Please design the front arm of a camera quadcopter. It carries one motor and is clamped at its root between two flat plates. We need 4,000 a year, for left and right.

Datum: middle of the board stack, x to the left, nose toward -y. The left motor's axis is at (135, -56.5). Its base takes four M3 screws on a 19 mm circle (other motors use 16 mm), and a 5.7 mm screw head turns in its middle, just above the arm. The rotor is 34.6 mm across. M3 screws pass through the root at (15.25, -15.25), (10, -45) and (38.8, -37.8). The plates end 88 mm from the motor. Three other arm roots fill the quarters beyond x = 0 and y = 0. A belly light, 9 × 17 mm, stands at (0, -28) in the arms' layer, half on each side of x = 0. A wire channel 9.6 mm wide runs along the top.

Full thrust is 29 N upward. Arms get broken, and dealers stock them. We have no carbon laminate.

Left and right can be one piece if the arm is flat and has no top or bottom, so I rout it from 6 mm phenolic laminate and turn it over for the other side. Dealers then stock one front arm.

The beam is 12 mm wide, which seats the 9.6 mm wire channel. It widens to 14.6 mm at the clamp. There, 29 N × 98 mm = 2,840 N mm acts on the 11.4 mm left beside the screw hole: 42 MPa, against about 100 MPa for the laminate.

Radial slots 3.2 mm wide take both motor circles, and a 6.5 mm hole clears the turning screw head. A horn on one side of the head reaches 21.5 mm out, past the rotor's 17.3 mm radius, and takes knocks there before the rotor does.

The root stops 0.05 mm short of x = 0 and y = 0, so four roots butt without jamming. Half a window, 5 mm deep, makes room for the light. The outline's 1.6 mm corners suit a 3 mm cutter.

The part in CadQuery (millimetres):

```python
"""Front arm."""

import math
import cadquery as cq

ARM = 6
CORNER = 1.6  # corner radius of the routed outlines
M3_CLEAR = 3.2
FRONT_MOTOR, FRONT_SWEEP, FRONT_CLAMP = (135, -56.5), -11, 98  # motor, the arm's heading, clamp screw from the motor
STACK = 30.5  # standard square of M3 board holes
FRONT_POST = (10, -45)
CENTRE_HOLE = 20
WINGS = [(21, -42.3), (40.5, -46), (48, -42), (49, -37.5), (43, -31), (28, -28), (19, -9), (19, 9), (27, 25), (27, 30.5),
         (40.5, 44), (40.5, 52), (38, 54.5), (29.5, 54)]
ROOT_NOSE = [(3, -46.3), (6, -50), (13, -50)]
ARM_WIDE, ROOT_WIDE, ROOT_STEP, ROOT_GAP = 12, 14.6, 5, 0.05
ARM_HEAD = [(-14.5, 6), (-9, 11.8), (8, 11.8), (12.3, 7.5), (14, -3), (21.5, -7.5), (21.5, -10.5), (15, -13.5), (-9, -11.8), (-14.5, -6)]
ROOT_WINDOW = [(0, -41), (5, -36), (5, -20), (0, -15.5)]
MOTOR_CIRCLE, SMALL_MOTOR_CIRCLE, SHAFT_HOLE = 19, 16, 6.5  # standard motor seats, four M3


def turned(origin, angle, u, v=0):
    """The point u along and v across a line that leaves origin at angle."""
    c, s = math.cos(math.radians(angle)), math.sin(math.radians(angle))
    return origin[0] + u * c - v * s, origin[1] + u * s + v * c


def arm(motor, sweep, clamp, before, after, holes):
    """An arm: its root butts against its neighbours, its head carries the motor and a horn."""
    step = ROOT_STEP - clamp
    beam = [(step, ROOT_WIDE / 2), (step + 3, ARM_WIDE / 2), *ARM_HEAD, (step + 3, -ARM_WIDE / 2), (step, -ROOT_WIDE / 2)]
    points = [*before, *[turned(motor, sweep, u, v) for u, v in beam], *after]
    outline = (
        cq.Sketch()
        .polygon([*points, points[0]])
        .vertices()
        .fillet(CORNER)
        .reset()
        .circle(CENTRE_HOLE / 2, mode="s")
    )
    seat = (
        cq.Workplane(cq.Plane(origin=(*motor, 0), xDir=(*turned((0, 0), sweep, 1), 0), normal=(0, 0, 1)))
        .circle(SHAFT_HOLE / 2)
        .polarArray((MOTOR_CIRCLE + SMALL_MOTOR_CIRCLE) / 4, 45, 360, 4)
        .slot2D((MOTOR_CIRCLE - SMALL_MOTOR_CIRCLE) / 2 + M3_CLEAR, M3_CLEAR)
        .extrude(ARM)
    )
    return (
        cq.Workplane("XY")
        .placeSketch(outline)
        .extrude(ARM)
        .pushPoints([*holes, turned(motor, sweep, -clamp)])
        .circle(M3_CLEAR / 2)
        .cutThruAll()
        .cut(seat)
    )


g, waist = ROOT_GAP, WINGS[6][0]
window = [(max(x, g), y) for x, y in ROOT_WINDOW]

result = arm(FRONT_MOTOR, FRONT_SWEEP, FRONT_CLAMP, [(g, -g), (waist, -g), WINGS[6], WINGS[5]],
             [WINGS[0], *ROOT_NOSE[::-1], (g, ROOT_NOSE[0][1]), *window], [(STACK / 2, -STACK / 2), FRONT_POST])
```
